A model tank's sprocket sits on this shaft, outside the gearbox. Distances are from the inner plate's gear side, outward positive.

- Inner bush: 4 mm bore, from -4.8 to 3.0 mm
- Outer bush: 8 mm bore, from 18.5 to 22.1 mm
- Bores may close by 0.03 mm; end float 0.15 mm each way
- Zinc gear: 5.5 mm bore, solid from 13.1 to 17.35 mm, with a thin hub back to 6.5 mm
- Sprocket: 8 mm D-bore, flat 1 mm deep and 8.5 mm long, M3 end screw; shaft tip at 52.2 mm

Loads: 1.44 Nm at stall, a 150 N knock across the sprocket at 47.95 mm, and 50 N along the shaft either way. The gear's fit must not take thrust. We build 40,000 a year.

The knock governs. With the bushes 21.2 mm apart, it puts 196 N on the inner one, and the 5.5 mm gear seat sees 196 × 18.25 / 16.3 = 219 MPa. I choose C45 steel and put a 0.8 mm fillet where the seat meets the collar.

The collar is 10 mm across and 1 mm thick. It runs against the outer bush and stops the shaft outward; the step at 3.15 mm stops it inward. Turning from 10 mm bar leaves the collar at bar size.

A knurl raised to 5.6 mm grips the gear only under its solid part. The thin hub slides on a plain 5.42 mm pilot, which won't burst it. The journals measure 3.92 and 7.92 mm after plating, for at least 0.05 mm of play.

The flat is milled after grinding. The M3 thread is 7 mm deep in a 9.5 mm hole and leaves 1.5 mm of steel under the flat. The shaft is brass plated, 0.005 mm thick, which adds 0.01 mm to a diameter, so the journals are ground to 3.91 and 7.91 mm.

CAD program (build123d, mm):

```python
"""Output shaft. Journal, pilot, knurled gear seat, thrust collar, and the long sprocket end with its flat and tapped hole."""

import math
from build123d import *

ON_BASE = (Align.CENTER, Align.CENTER, Align.MIN)
PLAY = 0.08  # running clearance, taken off the shaft; a bush closes by up to 0.03 as it is pressed in
SHAFT_KNURL = 0.1
FLOAT = 0.15  # end float at each end of a shaft
LEAD = 0.3  # lead-in chamfer
EDGE = 0.15  # broken edge
SPAN = 20  # between the plates of one unit
INNER_BUSH = (4, 10, 4.8, 11.5, 3)
OUTER_BUSH = (8, 10, 2.1, 11.5, 1.5)
FACE, STEP = 4.5, 0.6
INNER_PLANE = 2.9
MIDDLE_PLANE = INNER_PLANE + FACE + STEP
OUTER_PLANE = MIDDLE_PLANE + FACE
SHAFT_D = OUTER_BUSH[0]
SHAFT_L = 57
SHAFT_FROM = -INNER_BUSH[2]
SEAT_D = 5.5  # the output gear's bore
COLLAR_D, COLLAR_T = 10, 1  # it runs against the outer bush and keeps the shaft in
COLLAR_TO = SPAN - OUTER_BUSH[4] - FLOAT
SEAT_FROM, SEAT_TO = INNER_BUSH[4] + FLOAT, COLLAR_TO - COLLAR_T
SEAT_R, JOURNAL_R = 0.8, 0.3  # fillets at the roots of the seat and of both journals
FLAT_L, FLAT_DEPTH = 8.5, 1
SHAFT_EDGE = 0.5
END_THREAD, END_PITCH, END_TAPPED, END_DRILLED = 3, 0.5, 7, 9.5
OUTPUT_PLANE = OUTER_PLANE + STEP
KNURL_FROM, KNURL_TO = OUTPUT_PLANE, SEAT_TO - SEAT_R  # under the solid wheel only; the thin hub slides on the plain pilot


def taper(length, angle):
    return length * math.tan(math.radians(angle))


def turned(points):
    """A solid of revolution about z from (radius, z) corners."""
    with BuildPart() as solid:
        with BuildSketch(Plane.XZ):
            Polygon(*points, align=None)
        revolve(axis=Axis.Z)
    return solid.part


def tapped_hole(d, pitch, tapped, drilled, mouth):
    """A blind tapped hole from z = 0 downward, with its countersink and the drill's point."""
    core = (d - pitch) / 2
    return turned([(0, 0), (d / 2 + mouth, 0), (d / 2, -mouth), (d / 2, -tapped), (core, -tapped), (core, -drilled), (0, -drilled - taper(core, 31))])


tip = SHAFT_FROM + SHAFT_L
journal, pilot, body = ((bore - PLAY) / 2 for bore in (INNER_BUSH[0], SEAT_D, SHAFT_D))
seat, collar = SEAT_D / 2, COLLAR_D / 2
with BuildPart() as shaft:
    with BuildSketch(Plane.XZ) as section:
        Polygon((0, SHAFT_FROM), (journal, SHAFT_FROM), (journal, SEAT_FROM), (pilot, SEAT_FROM), (pilot, KNURL_FROM - EDGE), (seat, KNURL_FROM),
                (seat, SEAT_TO), (collar, SEAT_TO), (collar, COLLAR_TO), (body, COLLAR_TO), (body, tip), (0, tip), align=None)
        for corner, radius in (((journal, SEAT_FROM), JOURNAL_R), ((seat, SEAT_TO), SEAT_R), ((body, COLLAR_TO), JOURNAL_R)):
            fillet(section.vertices().sort_by_distance(corner)[0], radius)
        for corner, edge in (((journal, SHAFT_FROM), LEAD), ((pilot, SEAT_FROM), EDGE), ((collar, SEAT_TO), EDGE), ((collar, COLLAR_TO), EDGE), ((body, tip), SHAFT_EDGE)):
            chamfer(section.vertices().sort_by_distance(corner)[0], edge)
    revolve(axis=Axis.Z)
    with Locations((0, 0, KNURL_FROM)):
        Cylinder((SEAT_D + SHAFT_KNURL) / 2, KNURL_TO - KNURL_FROM, align=ON_BASE)
    with Locations((0, 0, tip)):
        add(tapped_hole(END_THREAD, END_PITCH, END_TAPPED, END_DRILLED, LEAD), mode=Mode.SUBTRACT)
    with Locations((SHAFT_D / 2 - FLAT_DEPTH, 0, tip)):
        Box(SHAFT_D, SHAFT_D, FLAT_L, align=(Align.MIN, Align.CENTER, Align.MAX), mode=Mode.SUBTRACT)

result = shaft.part
```
